A drone's landing leg slides up over a stub under the arm. Screws, ties and a tenon carry the landing; what's missing is a part that keeps leg and stub closed together and stops them rattling.

Measure x outward from the craft's axis, z from the floor, y from the joint's middle plane. The stub is 4.4 mm thick. Its inner edge runs straight from x = 168 at z = 70 to x = 171.5 at z = 102, and stands clear of the leg. The leg is 11 mm thick and has a groove in each side: x 180.3 to 183.3, z 74.5 to 91.5, 0.9 mm deep.

It must go on by thumb, moving outward from the stub's side, and stay on through vibration at about 175 Hz. It gets wet and muddy. We use 100 a year.

The part has to reach round the stub and hold in two grooves, without tools, so it is a snap clip in sintered PA12. Two hoops, each 2.4 mm high with 1.9 mm walls, pass behind the stub. They are built level, so they bend within the layers and not across them.

Two upright bars join the hoops at the leg's sides. Each has a barb that reaches 0.7 mm into its groove. The barb slopes on the leading side, so a push spreads the bars, and is square behind, so it doesn't slide back.

The inside is 11.6 mm wide, 0.3 mm a side more than the leg. The back slopes with the stub's edge and bears on it along both hoops. Small lugs stand on either side of the stub with 0.15 mm to spare, and keep the clip from shifting sideways.

To stop the rattle, the clip has to squeeze. With a back that only just touches the stub when the barbs reach their grooves, sintered pieces that come out 0.2 mm off can leave play. So the hoops' back stands 0.2 mm further outward than the stub's edge. Hoops and stub bend by that much between them, and the clip pulls leg and stub together with up to about 30 N, which a thumb can manage. Pieces 0.2 mm off one way then still touch, but without squeeze; 0.2 mm off the other way, they take twice the push. Try a first set on the drone, and shift the back by tenths if it is loose or won't snap in.

The part in FreeCAD (millimetres):

```python
"""Leg clip. Two hoops, keyed to the stub and joined by two barbed bars that snap into the leg's sides."""

import FreeCAD as App
import Part
from FreeCAD import Vector

DECK_Z = 77  # upper face of the plate that the arms stand on
PLATE_GAP = 32
ARM_Z = DECK_Z + PLATE_GAP  # upper face of the arms
PAD_DEPTH = 7
STUB_T, STUB_TIP_Z, STUB_TOP_X, STUB_TIP_X = 4.4, 70, (171.5, 178), 168
LEG_Z = ARM_Z - PAD_DEPTH
LEG_T = 11
SLIDE_FIT = 0.3  # a side, between sintered pieces
CLIP_X, CLIP_Z, CLIP_BAR, CLIP_T, CLIP_BARB = 181.5, (76, 90), 2.4, 1.9, 0.7
CLIP_KEY = (1, 1.4)  # depth and width of the lugs beside the stub
CLIP_SQUEEZE = 0.2  # how far the hoops' back stands into the stub's edge; barbs and lugs' ends don't move with it
SIDES = (1, -1)


def stub_x(z):
    """The inner edge of the stub at a height above the floor."""
    return STUB_TIP_X + (STUB_TOP_X[0] - STUB_TIP_X) * (z - STUB_TIP_Z) / (LEG_Z - STUB_TIP_Z)


def prism(points, y, reach):
    """A profile of (x, z) points, extruded by reach to each side of y."""
    corners = [Vector(px, y - reach, pz) for px, pz in points]
    return Part.Face(Part.makePolygon(corners + corners[:1])).extrude(Vector(0, 2 * reach, 0))


low, high, half = CLIP_Z[0] - CLIP_BAR / 2, CLIP_Z[1] + CLIP_BAR / 2, LEG_T / 2 + SLIDE_FIT
back, front, tip = CLIP_X - CLIP_BAR / 2, CLIP_X + CLIP_BAR / 2, LEG_T / 2 - CLIP_BARB

clip = prism([(stub_x(low) + CLIP_SQUEEZE - CLIP_T, low), (front, low), (front, high), (stub_x(high) + CLIP_SQUEEZE - CLIP_T, high)], 0, half + CLIP_T)
clip = clip.cut(prism([(stub_x(low) + CLIP_SQUEEZE, low), (front, low), (front, high), (stub_x(high) + CLIP_SQUEEZE, high)], 0, half))

lugs = [
    prism(
        [(stub_x(low), low), (stub_x(low) + CLIP_KEY[0], low), (stub_x(high) + CLIP_KEY[0], high), (stub_x(high), high)],
        s * (STUB_T + CLIP_KEY[1] + SLIDE_FIT) / 2,
        CLIP_KEY[1] / 2,
    )
    for s in SIDES
]
clip = clip.multiFuse(lugs)

clip = clip.cut(Part.makeBox(2 * LEG_T, 2 * LEG_T, high - low - 2 * CLIP_BAR, Vector(back - 2 * LEG_T, -LEG_T, low + CLIP_BAR)))

corners = [Vector(back, half, low), Vector(back, tip, low), Vector(back + 0.6, tip, low), Vector(front, half, low)]
barb = Part.Face(Part.makePolygon(corners + corners[:1])).extrude(Vector(0, 0, high - low))
clip = clip.multiFuse([barb, barb.mirror(Vector(0, 0, 0), Vector(0, 1, 0))]).removeSplitter()

result = clip
Part.show(result)
```
